When a centrifuge's open lid is pushed against its stop, each 5 mm hinge pin is pulled towards the lid's rear with 930 N, and the plastic seats there are too weak to hold it; design the tie that leads this pull into the lid, 6,000 a year. In mm from the pin's middle, with the lid shut (x along the pin, y forward, z up), the tie can pass the hinge on both sides, between x 17.7 and 20.8, under a skin at z 10 that curves down to about 4.8 behind the pin. The lid offers a rib 32 wide whose front face at y 11 can take the pull, from z 5.7 up, with the next rib at y 23.2; a spring's leg runs below z 4.5 between them, and the liner below has rib tops at z −4.4, one of them crossing at y 70.5.

The tie is a U that straddles the hinge, laser cut from 2 mm stainless steel 304 and bent up at both sides. That thickness fits the 3.1 mm gaps beside the hinge.

Each arm has a 5.2 mm hole for the pin and takes 465 N. The rim behind the hole is 1.4 mm at its thinnest, because the corner is rounded to 8.6 mm to follow the lid's skin. Tearing it out means 465 / (2 × 1.4 × 2) = 83 MPa in shear, which 304 carries.

A web 12 mm wide joins the arms and lies between the two ribs, above the spring's leg. It presses on the front face of the rear rib with 930 / (32 × 2) = 15 MPa, modest for the lid's plastic.

The web lies 8.7 mm above the pin, so the pull also twists the leaf: 930 × 0.0087 = 8.1 N m. The arms therefore run 73 mm forward, onto the liner's cross rib, and press on it with 8.1 / 0.0705 = 115 N together.

CAD program (OpenSCAD, mm):

```openscad
// Hinge leaf. Ties the pin to the lid when that leans on its stop: the web lies between two ribs, the arms on the liner.
// Drawn upside down: z = 0 is the web's upper face, 9.7 above the pin's middle, and z runs down from it; x and y start at the pin's middle.

$fn = 96;

HINGE_Z = 204;
PIN_D = 5;
// from the pin's middle
LEAF_X = 20;
LEAF_Y = 11;
LEAF_WEB = 12;
LEAF_TOP = 9.7;
LEAF_ARM = [-5, 73];
RIB_TOP = 199.6;  // above the bench, as HINGE_Z is
SHEET = 2;
BEND_R = 2;

bend = BEND_R + SHEET;
edge = LEAF_X - bend;
low = HINGE_Z + LEAF_TOP - RIB_TOP;
corner = 8.6;  // follows the lid's rounded edge
eps = 0.01;

// A trough with its lower corners rounded about the bends' axes.
module trough(r, top) {
    hull() {
        for (x = [-edge, edge])
            translate([x, bend]) circle(r);
        translate([-edge - r, bend]) square([2 * (edge + r), top - bend]);
    }
}

// The web with a bend and a straight leg at each end.
module web() {
    translate([0, LEAF_Y + LEAF_WEB, 0])
        rotate([90, 0, 0])
            linear_extrude(LEAF_WEB)
                difference() {
                    trough(bend, low);
                    trough(BEND_R, low + eps);
                }
}

module arm() {
    rotate([90, 0, 90])
        linear_extrude(SHEET)
            difference() {
                polygon(concat(
                    [for (i = [0 : 24]) let (a = 180 + i * 90 / 24)
                        [LEAF_ARM[0] + corner + corner * cos(a), bend + corner + corner * sin(a)]],
                    [[LEAF_ARM[1], bend], [LEAF_ARM[1], low], [LEAF_ARM[0], low]]
                ));
                translate([0, LEAF_TOP]) circle(PIN_D / 2 + 0.1);
            }
}

union() {
    web();
    for (x = [LEAF_X - SHEET, -LEAF_X])
        translate([x, 0, 0]) arm();
}
```
